An underwater vehicle has a control surface between its two hulls, hinged on a 25 mm shaft at each side. I need the part that carries each shaft's bearings from the hull out to the surface. Distances are from the vehicle's centreline along the hinge.

The surface's edge is at 213 mm. Inside the hull a clamping block occupies 522 to 558 mm, and a lever on the shaft begins at 562 mm. One flanged plastic bush goes at each end: 29 mm outside, 25 mm long, with a flange 34 mm across and 2 mm thick. Between hull and surface, a streamlined fairing 44 mm thick must slide over your part.

The surface takes 1,000 N of lift, half on each side, and turns 25° either way. Sea water to 3,000 m. Eight a year.

This is a cantilever: the block holds one end, and the load sits at the bush beyond the hull. A tube does it, with the shaft running inside. It reaches from 215.2 to 558 mm, so the inner bush's flange just clears the surface and the outer one clears the lever.

The fairing limits the diameter. At 36 mm outside, nearly 4 mm of fairing is left above and below. The bore is 28 mm in the middle. From the inner bush's centre to the block is 294 mm, so 500 N gives 147 N m and 147,000 / 2,904 = 51 MPa, with about 0.4 mm of sag. Stainless 316 carries that easily and stands the sea water.

I start from ground tube, which already fits the block. Only the ends are turned: faced, chamfered and bored to 29 mm for 26 mm, a little deeper than the bushes.

The model, in build123d:

```python
"""Stock tube. z is the distance from the vehicle's centreline along the hinge. Both ends are bored for a bush."""

from build123d import *

HORN_X = 213
STOCK_R = 18
STOCK_BORE_R = 14.5
BUSH_L = 25
BUSH_FLANGE = 2
BLOCK_X = (522, 558)


def outline(*corners):
    """A face through corners (x, y); a third number rounds that corner, a negative one chamfers it."""
    with BuildSketch() as face:
        Polygon(*[c[:2] for c in corners], align=None)
        for x, y, size in (c for c in corners if len(c) == 3):
            corner = face.vertices().sort_by_distance((x, y, 0))[0]
            fillet(corner, size) if size > 0 else chamfer(corner, -size)
    return face.sketch


def half_section(*corners):
    """The section of a round piece, from corners (radius, z), ready to revolve about Z."""
    return Plane.XZ * outline(*corners)


STUB_X = HORN_X + BUSH_FLANGE + 0.2

inner, outer, bore = STUB_X, BLOCK_X[1], STOCK_BORE_R
with BuildPart() as tube:
    revolve(half_section((bore, inner, -0.5), (STOCK_R, inner, -0.5), (STOCK_R, outer, -1), (bore, outer, -0.5), (bore, outer - BUSH_L - 1), (bore - 0.5, outer - BUSH_L - 2),
                         (bore - 0.5, inner + BUSH_L + 2), (bore, inner + BUSH_L + 1)), Axis.Z)

result = tube.part
```
